A small motor is pushed into the open end of a gearbox and needs a keeper that a pupil can take off by hand. Take the datum at the motor's rear face, on its axis, and measure forward.
1. The rear face, 14.1 mm wide from hook side to hook side, carries a round boss, 6.1 mm across and 1.6 high, and two solder tags, 0.4 mm thick, that must stay free, 6.6 mm above and below the axis.
2. The gearbox has two flat sides, 17.6 mm apart. Each carries a hook 3.6 mm wide, 2.4 long and 1.2 high, whose front face is 19.4 mm forward. The hooks' rear edges are bevelled.
3. The gearbox steps outward 23.9 mm forward. A mounting plate lies against it on each side, from 0.6 mm outside the flat sides; its rear edge reaches back to 22.95 mm.
4. Hold the 17 g motor against its seat, without rattle, in any attitude.
5. 20,000 a year, used indoors.

The keeper has to stretch over two hooks and then keep pulling, so I mould it in TPU as a U-shaped strap, 0.9 mm thick. A stiff clip would need closer sizes on motor and case to stay free of rattle.

Each leg has a window 4 mm wide for the 3.6 mm hook. The window's front edge is moulded at 19.0 mm and the hook holds it at 19.4. That pull of 0.4 mm presses the motor home. It mostly bends the strap's corners, since the legs run 1.75 mm outside the motor's end, and stretches the TPU itself far less than 2 %. With a modulus of about 40 MPa I estimate 0.5 N in each leg, 1 N in all, against the motor's weight of 0.17 N.

The strap is 9 mm wide, which leaves 1.9 mm to each solder tag. A 6.3 mm hole fits round the motor's boss and keeps the strap central. The legs end at 21.8 mm as moulded and at 22.2 once hooked: 2.8 mm of material lies ahead of each window, and 0.75 mm stays free before the mounting plates. The bends are rounded inside by 1.5 mm.

The model, in build123d:

```python
"""Motor strap. The motor's axis is the x axis, with forward to +x; its rear face, the brief's datum, lies at x = -50.2.
The hooks' sides face +z and -z."""

from build123d import *

CASE_T = 18.8
CRADLE_T = 17.6
MOTOR_X = -25.2
HOOK_X, HOOK_L, HOOK_W, STRAP_W, STRAP_T, STRAP_END, STRAP_STRETCH = -32, 2.4, 3.6, 9, 0.9, -28.4, 0.4
MOTOR_L = 25
MOTOR_BOSS = 6.1

back = MOTOR_X - MOTOR_L
with BuildPart() as strap:
    with BuildSketch(Plane.XZ) as outline:
        with Locations((back - STRAP_T, 0)):
            Rectangle(STRAP_END - back + STRAP_T, CRADLE_T + 2 * STRAP_T, align=(Align.MIN, Align.CENTER))
        fillet(outline.vertices().group_by(Axis.X)[0], 1.5 + STRAP_T)
        with Locations((back, 0)):
            RectangleRounded(2 * MOTOR_L, CRADLE_T, 1.5, align=(Align.MIN, Align.CENTER), mode=Mode.SUBTRACT)
    extrude(amount=STRAP_W / 2, both=True)
    with Locations((HOOK_X + HOOK_L / 2 - STRAP_STRETCH, 0, 0)):  # windows that are stretched onto the hooks
        Box(HOOK_L + 1, HOOK_W + 0.4, 2 * CASE_T, align=(Align.MAX, Align.CENTER, Align.CENTER), mode=Mode.SUBTRACT)
    with Locations(Location((back, 0, 0), (0, 90, 0))):
        Cylinder(MOTOR_BOSS / 2 + 0.1, 4 * STRAP_T, mode=Mode.SUBTRACT)

result = strap.part
```
